A screw-driven lifter needs a hollow link between its nut and its rod. Everything is measured from the rod end of the link. The rod enters 6 mm with a 6.96 mm seat and is held by an M4 × 10 screw from inside. Over the travel a bronze bush, bore 16 mm, touches the link between 2.5 and 38.5 mm. A 9.5 mm lead screw reaches in to within 20.5 mm. The nut has a 12.96 mm spigot, 8 mm long, and a 25 mm flange that seats at 50 mm with three M2.5 screws on an 18 mm circle. At 45.5 mm a cam follower (M3 stud, 4.5 mm long) seats 11.5 mm off the axis; opposite, a flag is held by two M2 screws. A stop washer, bore 17 mm, meets a face at 41 mm inside a 26 mm bore. Loads: 670 N and 0.38 N m, in air, with grease inside. Build rate is 150 yearly.

Since the bush track ends at 38.5 mm and the stop is at 41 mm, the link becomes a 15.96 mm tube with a 25 mm head, 9 mm long. It is turned from 303 stainless, which machines well and needs no weld here, and passivated.

- **Bore:** 10.5 mm, 0.5 mm clear of the lead screw all round, and 40 mm deep. It leaves a 4 mm floor, which the M4 screw clamps against the rod's end at any angle.
- **Nut seat:** 13 mm across and 8.5 mm deep, so the flange seats before the spigot bottoms.
- **Flats:** two, each 11.5 mm off the axis. They seat follower and flag and take a spanner. The wall there is 5 mm, enough for the 4.5 mm stud.
- **Bleed:** a 2 mm hole at 39.5 mm lets air out as the screw enters. Its edge lies at 38.5 mm, where the bush's track ends.

CAD program (FreeCAD, mm):

```python
"""Nut carrier."""

import math
import FreeCAD as App
import Part
from FreeCAD import Vector

PITCH = {2: 0.4, 2.5: 0.45, 3: 0.5, 4: 0.7, 5: 0.8, 6: 1.0}
TAP_DRILL = {2: 1.6, 2.5: 2.05, 3: 2.5, 4: 3.3, 5: 4.2, 6: 5.0}
CLEARANCE = {2: 2.4, 2.5: 2.9, 3: 3.4, 4: 4.5, 5: 5.5, 6: 6.6}
RUN_OUT = 3  # pitches of drilled hole below a blind thread
PLAY = 0.04  # off the shaft, in running fits and pilots
EDGE = 0.3
LEAD_IN = 0.5
BLEED_D = 2  # lets the carrier breathe
LIFT_UP = 17
FLANGE_T = 15
FLANGE_RECESS = 3
ROD_SEAT_D = 7
ROD_SEAT_L = 8.5
ROD_PILOT_L = 6
ROD_SCREW = 4
BELLOWS_L = 37
FRONT_RING_L = 4.5
SMALL_T = 14
NECK_FREE = 28
NECK_SOCKET = 5
NECK_HEAD_T = 3
NECK_SPIGOT_L = 10
NECK_L = NECK_SOCKET + NECK_FREE + NECK_HEAD_T + NECK_SPIGOT_L
BODY_SOCKET = 10.5
BODY_LIP_T = 1
BRONZE_BUSH_L = 16
STOP_T = 1.5
CARRIER_D, HEAD_D, HEAD_L, HEAD_FLAT = 16, 25, 9, 11.5
CARRIER_BORE, CARRIER_FLOOR = 10.5, 4
NUT_D = 13
NUT_L = 8
NUT_SCREW = 2.5
NUT_SCREW_R = 9
NUT_SCREW_THREAD = 5
NUT_SCREW_START = 90
ROLLER_STUD = 3
FLAG_FROM = 1  # its front edge stays clear of the stop washer; its rear edge is set against the nut's flange
FLAG_SCREW = 2
FLAG_SCREW_THREAD = 4.5
FLAG_SCREW_UP = 3.6
FLAG_SCREW_PITCH = 4
X_SMALL = FLANGE_T - FLANGE_RECESS
X_NECK = X_SMALL + SMALL_T - NECK_SOCKET
X_BELLOWS = X_SMALL + FRONT_RING_L
X_REAR_RING = X_BELLOWS + BELLOWS_L
X_CARRIER = X_REAR_RING + ROD_SEAT_L
X_BODY = X_NECK + NECK_L - NECK_SPIGOT_L
X_FRONT_STOP = X_BODY + BODY_SOCKET + BRONZE_BUSH_L + BODY_LIP_T
X_HEAD = X_FRONT_STOP + STOP_T + LIFT_UP
CARRIER_L = X_HEAD + HEAD_L - X_CARRIER
CARRIER_BORE_DEPTH = CARRIER_L - ROD_PILOT_L - CARRIER_FLOOR
CARRIER_BLEED_AT = CARRIER_L - HEAD_L - BLEED_D / 2 - LEAD_IN


def contour(corners, bore=False):
    """A turned outline from its corners (diameter, z, and a chamfer if it has one), with the chamfers drawn out."""
    face = 1000 if bore else 0
    run = [(face, corners[0][1]), *corners, (face, corners[-1][1])]
    points = []
    for before, (d, z, *size), after in zip(run, run[1:], run[2:]):
        for other in (before, after) if size else ():
            share = size[0] / math.hypot((other[0] - d) / 2, other[1] - z)
            points.append((d + share * (other[0] - d), z + share * (other[1] - z)))
        if not size:
            points.append((d, z))
    return points


def turned(outside):
    """The solid inside a turned outline."""
    section = [(0, outside[0][1]), *outside, (0, outside[-1][1]), (0, outside[0][1])]
    wire = Part.makePolygon([Vector(d / 2, 0, z) for d, z in section])
    return Part.Face(wire).revolve(Vector(0, 0, 0), Vector(0, 0, 1), 360)


def circle_of(radius, count, start=0):
    return [(radius * math.cos(a), radius * math.sin(a)) for a in (math.radians(start + k * 360 / count) for k in range(count))]


def drilled(shape, point, way, d, depth):
    """A hole from a point along way; depth is that of the full diameter."""
    return shape.cut(Part.makeCylinder(d / 2, depth, point, way))


def tapped(shape, point, way, size, depth):
    """A blind tapped hole."""
    shape = drilled(shape, point, way, size, depth)
    return drilled(shape, point, way, TAP_DRILL[size], depth + RUN_OUT * PITCH[size])


CARRIER_OUTSIDE = contour([(CARRIER_D - PLAY, 0, LEAD_IN), (CARRIER_D - PLAY, CARRIER_L - HEAD_L), (HEAD_D, CARRIER_L - HEAD_L, EDGE), (HEAD_D, CARRIER_L, EDGE)])
CARRIER_INSIDE = contour([(CARRIER_BORE, CARRIER_L - CARRIER_BORE_DEPTH), (CARRIER_BORE, CARRIER_L - NUT_L - LEAD_IN), (NUT_D, CARRIER_L - NUT_L - LEAD_IN), (NUT_D, CARRIER_L, EDGE)], bore=True)
ROD_SOCKET = contour([(ROD_SEAT_D, 0, EDGE), (ROD_SEAT_D, ROD_PILOT_L)], bore=True)
NUT_SCREWS = circle_of(NUT_SCREW_R, 3, NUT_SCREW_START)
FLAG_HOLES = [(FLAG_FROM + HEAD_L) / 2 + side * FLAG_SCREW_PITCH / 2 for side in (-1, 1)]

head = CARRIER_L - HEAD_L
carrier = turned(CARRIER_OUTSIDE)
carrier = carrier.cut(turned(CARRIER_INSIDE))
carrier = carrier.cut(turned(ROD_SOCKET))
carrier = drilled(carrier, Vector(0, 0, 0), Vector(0, 0, 1), CLEARANCE[ROD_SCREW], CARRIER_L)
carrier = drilled(carrier, Vector(0, CARRIER_D / 2, CARRIER_BLEED_AT), Vector(0, -1, 0), BLEED_D, CARRIER_D / 2)
for x in (HEAD_FLAT, -HEAD_FLAT - HEAD_D):  # spanner flats, which also seat roller and flag
    carrier = carrier.cut(Part.makeBox(HEAD_D, HEAD_D, HEAD_L, Vector(x, -HEAD_D / 2, head)))
carrier = drilled(carrier, Vector(HEAD_FLAT, 0, head + HEAD_L / 2), Vector(-1, 0, 0), ROLLER_STUD, HEAD_FLAT)
for z in FLAG_HOLES:
    point = Vector(-HEAD_FLAT, FLAG_SCREW_UP, head + z)
    carrier = drilled(carrier, point, Vector(1, 0, 0), FLAG_SCREW, FLAG_SCREW_THREAD)
    carrier = drilled(carrier, point, Vector(1, 0, 0), TAP_DRILL[FLAG_SCREW], HEAD_FLAT)
for x, y in NUT_SCREWS:
    carrier = tapped(carrier, Vector(x, y, CARRIER_L), Vector(0, 0, -1), NUT_SCREW, NUT_SCREW_THREAD)

result = carrier
Part.show(result)
```
